Design the dial for a hall clock that is read from 20 m. Datum: the dial's centre, on the front of the black pan that carries it.

- The pan has a fence 3 mm high, of 175 mm inner radius, with a 6.8 mm gap at 12 o'clock. Between radii 67 and 157 mm it has six round windows of 90 mm, which the dial must cover.
- A threaded M8 bush passes through the centre and ends 3.7 mm above the pan. A washer and nut, 2.4 mm high together and 11 mm across, clamp the dial.
- A ring stands on the dial's edge from radius 172.5 mm outward.
- The bezel leaves a radius of 168 mm visible. The minute hand reaches 152 mm.

The hour and minute hands are black. There is no load beyond the clamping. Indoors, behind glass; 20,000 a year.

Black hands call for a white ground. The bush leaves 3.7 - 2.4 = 1.3 mm for the dial, so it is 1 mm white ABS sheet, cut on a steel-rule die.

Its radius is 174 mm, 1 mm inside the fence and wide enough to carry the ring. The centre hole is 8.5 mm. A tab 6 mm wide enters the fence's gap with 0.4 mm a side and keeps 12 upright.

The minute track lies between radii 160.5 and 166.5 mm, clear of the minute hand's tip and 1.5 mm inside the bezel. It is engraved up to 0.5 mm deep. Single lines mark the minutes, and blocks of eleven lines, about 7.6 mm wide, mark the hours.

The engraving is white on white and does not read at 20 m. The track needs black ink before the dial does its job.

The part in FreeCAD (millimetres):

```python
"""Dial."""

from math import asin, cos, degrees, radians, tan
import FreeCAD as App
import Part
from FreeCAD import Vector

DIAL_R, DIAL_T, CENTRE_HOLE = 174, 1, 8.5
TRACK_IN, TRACK_OUT, MINUTES, HOURS = 160.5, 166.5, 60, 12
TRACK_DEPTH, TICK_DEPTH, GRAVER_ANGLE = 0.5, 0.45, 60
HATCH_LINES, HATCH_STEP = 11, 0.25  # an hour mark is a block of ticks, so many degrees apart
KEY_W, KEY_L = 6, 3  # a tab in a gap of the carrier's fence keeps 12 upright

ORIGIN, AXIS = Vector(0, 0, 0), Vector(0, 0, 1)


def vee(x, depth):
    """Corners of the section of an engraved line."""
    half = depth * tan(radians(GRAVER_ANGLE / 2))
    return [(x, DIAL_T - depth), (x + half, DIAL_T), (x - half, DIAL_T)]


def dial_blank():
    half_angle = asin(KEY_W / 2 / DIAL_R)
    root, tip = DIAL_R * cos(half_angle), DIAL_R + KEY_L
    key = Part.makePolygon([
        Vector(KEY_W / 2, root, 0),
        Vector(KEY_W / 2, tip, 0),
        Vector(-KEY_W / 2, tip, 0),
        Vector(-KEY_W / 2, root, 0),
    ])
    right = Part.makeCircle(DIAL_R, ORIGIN, AXIS, 0, 90 - degrees(half_angle))
    left = Part.makeCircle(DIAL_R, ORIGIN, AXIS, 90 + degrees(half_angle), 360)
    outline = Part.Wire([right] + key.Edges + [left])
    blank = Part.Face(outline).extrude(Vector(0, 0, DIAL_T))
    return blank.cut(Part.makeCylinder(CENTRE_HOLE / 2, DIAL_T))


ticks = [360 * i / MINUTES for i in range(MINUTES) if i % (MINUTES // HOURS)]
ticks += [360 * i / HOURS + (line - HATCH_LINES // 2) * HATCH_STEP for i in range(HOURS) for line in range(HATCH_LINES)]
section = Part.makePolygon([Vector(TRACK_IN, y, z) for y, z in vee(0, TICK_DEPTH)], True)
tick = Part.Face(section).extrude(Vector(TRACK_OUT - TRACK_IN, 0, 0))

dial = dial_blank()
for radius in (TRACK_IN, TRACK_OUT):
    section = Part.makePolygon([Vector(x, 0, z) for x, z in vee(radius, TRACK_DEPTH)], True)
    track = Part.Face(section).revolve(ORIGIN, AXIS, 360)
    dial = dial.cut(track)
dial = dial.cut(Part.makeCompound([tick.rotated(ORIGIN, AXIS, angle) for angle in ticks]))

result = dial
Part.show(result)
```
